A hand tool's motor lies at right angles to its output spindle. This wheel takes the drive from the motor's pinion and is also what the spindle lock grips. Datum: the axes' crossing, z up the spindle.
- Pinion on the motor shaft: 7 teeth, module 0.8, 20° pressure angle, 30° right-hand helix, profile shift 0.5, 8.6 mm across, from 18.5 to 24.6 mm off the spindle axis. The wheel runs below it.
- 21,500 rpm in, about 3,500 out.
- Spindle: 10.005 mm seat, 3 mm Woodruff key standing out 1.2. Shim under the wheel at z = -23.2; washer on top at -7.5.
- Lock: 5.86 mm pin at 13.5 mm radius, tip from z = -6.3 down to -9.9; a 9 mm clip on it comes down to -6.9.
- Room: 50 mm bore; beyond 22 mm radius, a fixed ring reaches up to z = -14.3.
- 4 Nm in a snag or when locked. Greased.
- 100,000 a year.

Forty-three teeth give 6.14:1 and 3,500 rpm. The teeth are the shape that the helical pinion itself sweeps, on a flat ring from 18.8 to 24.4 mm radius. They open upward, so the whole wheel can be pressed in sintered steel, then hardened and ground in the bore. That suits 100,000 a year.

At 4 Nm the teeth carry 4 / 0.0216 = 185 N. They are eased at both ends so that contact stays in the middle, with 0.2 mm of backlash at the outer end. Their life is to be tested.

The web's top is sunk to z = -7.5, which leaves 0.6 mm under the lock's clip. Three 6.6 mm holes take the pin. The rim's underside is at -13, clear of the fixed ring by 1.3 mm.

The 9.99 mm bore is a press fit, and the key carries the torque: 800 N on 1.2 × 8.7 mm is 77 MPa. A 17.6 mm hub reaches down to the shim.

The model, in FreeCAD:

```python
"""Gear."""

import FreeCAD as App
import Part
from FreeCAD import Vector
from math import acos, asin, atan, atan2, cos, hypot, pi, radians, sin, sqrt, tan

MAIN_Z = -33
MAIN_W = 9
KEY_W = 3
SHIELD_T = 0.5
SHIM = 0.3  # under the gear, 0.1 to 0.7, with the washer above to suit; gauged before the gear goes on, with the bearing pushed up against its circlip
MODULE, PINION_TEETH, GEAR_TEETH, SHIFT, PRESSURE, HELIX = 0.8, 7, 43, 0.5, 20, 30
PINION_D, GEAR_FACE, GEAR_BORE, GEAR_RIM = 8.6, (18.8, 24.4), 9.99, (18.5, 24.6)  # radii of the teeth's ends and of the rim
BACKLASH, END_RELIEF = 0.2, 0.006  # at the outer end; the teeth are eased at both ends, and bear in the middle
GEAR_TIP, GEAR_ROOT, GEAR_WEB, GEAR_BACK = -2.9, -4.55, -7.5, -13
PITCH_R = MODULE * PINION_TEETH / 2 / cos(radians(HELIX))
TWIST, ACROSS = tan(radians(HELIX)) / PITCH_R, atan(tan(radians(PRESSURE)) / cos(radians(HELIX)))  # radians a mm; pressure angle across the shaft
GEAR_Z, GEAR_HUB_D = MAIN_Z + MAIN_W + SHIELD_T + SHIM, 17.6
LOCK_X = 13.5
LOCK_D = 6
LOCK_HOLES = 3
PINION_END = -24.6
AXIS = Vector(0, 0, 1)


def turned(profile):
    """A profile of (radius, z), revolved about Z."""
    points = [Vector(r, 0, z) for r, z in profile]
    return Part.Face(Part.makePolygon(points + points[:1])).revolve(Vector(), AXIS, 360)


def involute(angle):
    return tan(angle) - angle


def half_tooth(r):
    """Half the angle of a pinion tooth at radius r."""
    angle = acos(min(PITCH_R * cos(ACROSS) / r, 1))
    return (pi / 2 + 2 * SHIFT * tan(radians(PRESSURE))) / PINION_TEETH + involute(ACROSS) - involute(angle)


def gear_flank(radius, z, side):
    """The angle round the gear out to which one side of a pinion tooth sweeps, at that radius and height."""
    def swept(y):
        turn = atan2(y, -z) - side * half_tooth(hypot(y, z)) + TWIST * (sqrt(radius ** 2 - y ** 2) + PINION_END)
        return side * (asin(y / radius) - turn * PINION_TEETH / GEAR_TEETH)

    reach = sqrt(max(PINION_D ** 2 / 4 - z ** 2, 0))
    return side * max(swept(reach * k / 200) for k in range(-200, 201))


def spline(points):
    curve = Part.BSplineCurve()
    curve.interpolate(points)
    return curve.toShape()


def gear_tooth():
    toe, heel = GEAR_FACE
    sections = []
    for z in (GEAR_TIP, -3.1, -3.3, -3.5, -3.7, -3.9, -4.1, GEAR_ROOT):
        level, draft = max(z, -PINION_D / 2 + 0.1), 0.1 * (z - GEAR_ROOT)
        flanks = []
        for side, start in ((1, 0), (-1, 2 * pi / GEAR_TEETH)):
            radii = [toe + draft + (heel - toe - 2 * draft) * k / 8 for k in range(9)]
            eased = [(BACKLASH / 2 + END_RELIEF * (k in (0, 8))) / heel for k in range(9)]
            angles = [start + gear_flank(r, level, side) + side * play for r, play in zip(radii, eased)]
            flanks.append([Vector(-r * cos(a), r * sin(a), z) for r, a in zip(radii, angles)])
        sections.append(Part.Wire([
            spline(flanks[0]),
            Part.makeLine(flanks[0][-1], flanks[1][-1]),
            spline(flanks[1][::-1]),
            Part.makeLine(flanks[1][0], flanks[0][0]),
        ]))
    return Part.makeLoft(sections, True, True)


(inner, outer), hub, bore, tooth = GEAR_RIM, GEAR_HUB_D / 2, GEAR_BORE / 2, gear_tooth()

body = turned([(bore, GEAR_Z), (hub - 1.2, GEAR_Z), (hub - 0.3, GEAR_Z + 1.2), (hub, GEAR_Z + 1.2), (hub, GEAR_BACK), (outer, GEAR_BACK), (outer, GEAR_ROOT),
               (inner, GEAR_ROOT), (inner, GEAR_WEB), (bore, GEAR_WEB)])
lock_hole = Part.makeCylinder(LOCK_D / 2 + 0.3, GEAR_WEB - GEAR_BACK, Vector(LOCK_X, 0, GEAR_BACK))
lock_holes = [lock_hole.rotated(Vector(), AXIS, 360 * k / LOCK_HOLES) for k in range(LOCK_HOLES)]
keyway = Part.makeBox(KEY_W, 5.4, -2 * GEAR_Z, Vector(-KEY_W / 2, 3.7 - 5.4 / 2, 2 * GEAR_Z))
teeth = [tooth.rotated(Vector(), AXIS, 360 * k / GEAR_TEETH) for k in range(GEAR_TEETH)]

result = body.cut(lock_holes).cut(keyway).fuse(teeth)
Part.show(result)
```
